A printer's filament feeder stands on a plywood board in a room of up to 25 °C, and this piece, needed twice a year, holds its motor shaft up. Measured from the motor's axis at its mounting face, the NEMA 17 body is 42.3 mm square and reaches 40 mm down, with a 22 mm pilot, four M3 threads on a 31 mm square and a plug that sticks out 5 mm on the −y side; the feeder's body sits on top, and the filament runs along x, 15 mm above the face, with a pull of up to 55 N. The motor gives off 5.7 W, yet the feed gear on its shaft must stay below 55 °C, where PLA softens.

The heat decides the material: a plastic stand would insulate the motor, while aluminium carries its heat away. I use 2.5 mm 5052-H32, which bends well, cut by laser, bent to a hat and anodised black so that it radiates. I estimate 51 °C at the gear, still to be tested.

The top's underside is 41 mm above the board, so the motor hangs 1 mm clear. The legs are 48 mm apart, which leaves 2.85 mm of air on each side of the motor. The other two sides stay open for air and plug.

The legs stand one behind the other along the filament. The pull tips the stand with 55 × 56 mm = 3.1 N m, a couple of 43 N over the 72 mm between the foot screws. If each 44 mm wide leg takes half the pull over 41 mm, it sees 25 MPa, far below yield.

CAD program (CadQuery, mm):

```python
"""Feeder stand. Its motor hangs inside. The black aluminium is that motor's heat sink, so the feed gear doesn't soften the filament.
Origin on the board under the motor's axis, z up. Here the filament runs along y, and the motor's plug points to -x."""

import cadquery as cq

M3_CLEAR = 3.4
WOOD_HEAD = 8
PLAY = 0.3  # on the diameter of the pilot's hole
MOTOR_PITCH = 31
PILOT_D = 22
MOTOR_HOLES = [(i * MOTOR_PITCH / 2, j * MOTOR_PITCH / 2) for i in (-1, 1) for j in (-1, 1)]
STAND_L = 44
STAND_GAP = 48
STAND_LEG = 5
STAND_EARS = [(-12, s * (STAND_GAP / 2 + STAND_LEG + 7)) for s in (-1, 1)]
FEEDER_H = 41
FEED_SHEET, FEED_BEND, FEED_CORNER, FEED_FOOT, FEED_FOOT_HOLE = 2.5, 2.5, 2, 46, 4.8  # the bent stand

t, half = FEED_SHEET, STAND_GAP / 2
inner, outer = FEED_BEND, FEED_BEND + t

bridge = (
    cq.Workplane("YZ")
    .moveTo(0, FEEDER_H + t)
    .lineTo(half + t - outer, FEEDER_H + t)
    .tangentArcPoint((half + t, FEEDER_H + t - outer), relative=False)
    .lineTo(half + t, t + inner)
    .tangentArcPoint((half + t + inner, t), relative=False)
    .lineTo(FEED_FOOT, t)
    .lineTo(FEED_FOOT, 0)
    .lineTo(half + outer, 0)
    .tangentArcPoint((half, outer), relative=False)
    .lineTo(half, FEEDER_H - inner)
    .tangentArcPoint((half - inner, FEEDER_H), relative=False)
    .lineTo(0, FEEDER_H)
    .close()
    .extrude(STAND_L / 2, both=True)
    .mirror("XZ", union=True)
)
bridge = bridge.edges("|Z").edges("<Y or >Y").fillet(FEED_CORNER)

result = (
    bridge
    .faces(">Z").workplane(origin=(0, 0, 0))
    .hole(PILOT_D + PLAY, t)
    .pushPoints(MOTOR_HOLES)
    .hole(M3_CLEAR, t)
    .copyWorkplane(cq.Workplane("XY", origin=(0, 0, t)))
    .pushPoints(STAND_EARS)
    .cskHole(FEED_FOOT_HOLE, WOOD_HEAD, 90, t)
)
```
